We need the driving gear for a small camera tilt, one per ROV and 25 a year. It works dry inside a sealed tube, at up to about 60 °C.

It goes on a micro servo whose output is a 21-tooth spline, 4.8 mm across, with an M2 thread in its end. The spline's end is the datum. The servo's case begins 3 mm below it and must stay clear of the gear. The servo turns 180° in all and stalls at 0.18 N·m.

The driven gear is a printed nylon sector on the camera's cradle: module 1, 32 teeth to the full circle, 20° pressure angle and 4 mm wide. Its teeth are thinned by 0.1 mm. Its near face is 2.5 mm back from the spline's end. The shafts are 28 mm apart. The camera has to tilt 60° either way, and the picture should not visibly rattle.

At 28 mm between shafts, module 1 leaves 24 teeth for the pinion. The ratio of 32 / 24 turns the camera's ±60° into ±80° at the servo, inside its ±90°.

Acetal runs quietly against nylon without grease. The teeth are hobbed, which gives a truer form than printing at this size and so less rattle. Each tooth is thinned by 0.1 mm, like the sector's, for 0.2 mm of play in the mesh. On the sector's 16 mm pitch radius that lets the camera rock by 0.7°, which shows in the picture, so the gears alone miss that need. The cradle's designer is therefore asked for a light spring that turns the cradle one way with about 10 N·mm over the whole tilt, to keep the teeth in touch. It takes 10 · 24 / 32 = 7.5 N·mm at the servo, 4% of its stall torque. The pinion needs no other shape for it, but the cradle doesn't have this spring yet and must get it before the two are made: without it the picture rattles.

The gear is 4 mm wide, like its partner. At stall the teeth carry 0.18 / 0.012 = 15 N. Bending stress is 15 / (4 · 1 · 0.34) = 11 MPa, low for acetal.

A socket 2.5 mm deep and 4.7 mm across is pressed onto the 4.8 mm spline, which cuts its own seat. That brings the gear level with the sector. The remaining 1.5 mm of floor has a 2.2 mm hole for an M2 screw that keeps it on.

CAD program (build123d, mm):

```python
"""Servo pinion. z = 0 is its near face, towards the servo's case; the spline's end comes to z = 2.5."""

import math
from build123d import *

MODULE = 1
PINION_TEETH = 24
GEAR_W = 4
BACKLASH = 0.2
PINION_SOCKET, PINION_BORE, PINION_HOLE = 2.5, 4.7, 2.2
SIDES = (-1, 1)
UP = (0, 0, 1)
DOWN = (0, 0, -1)


def facing(at, way):
    """A place whose z points along way: out of a hole, or to a screw's head."""
    return Location(Plane(at, z_dir=way))


def polar(radius, angle):
    return radius * math.cos(math.radians(angle)), radius * math.sin(math.radians(angle))


def gear_outline(teeth):
    """Involute teeth of 20 degrees, one of them on +x."""
    pitch = MODULE * teeth / 2
    base, tip, root = pitch * math.cos(math.radians(20)), pitch + MODULE, pitch - 1.25 * MODULE
    involute = lambda r: math.tan(math.acos(base / r)) - math.acos(base / r)
    half = lambda r: math.degrees((math.pi * MODULE - BACKLASH) / 4 / pitch + involute(pitch) - involute(max(r, base)))
    with BuildSketch() as gear:
        with BuildLine():
            for k in range(teeth):
                turn, step = 360 * k / teeth, 360 / teeth
                flanks = [[polar(r, turn + s * half(r)) for r in (root, pitch, tip)] for s in SIDES]
                ThreePointArc(*flanks[0])
                ThreePointArc(flanks[0][2], polar(tip, turn), flanks[1][2])
                ThreePointArc(*flanks[1][::-1])
                ThreePointArc(flanks[1][0], polar(root, turn + step / 2), polar(root, turn + step - half(root)))
        make_face()
    return gear.sketch


with BuildPart() as pinion:
    extrude(gear_outline(PINION_TEETH), GEAR_W, dir=UP)
    with Locations(facing((0, 0, 0), DOWN)):
        CounterBoreHole(PINION_HOLE / 2, PINION_BORE / 2, PINION_SOCKET)  # the servo's 21-tooth spline is pressed in

result = pinion.part
```
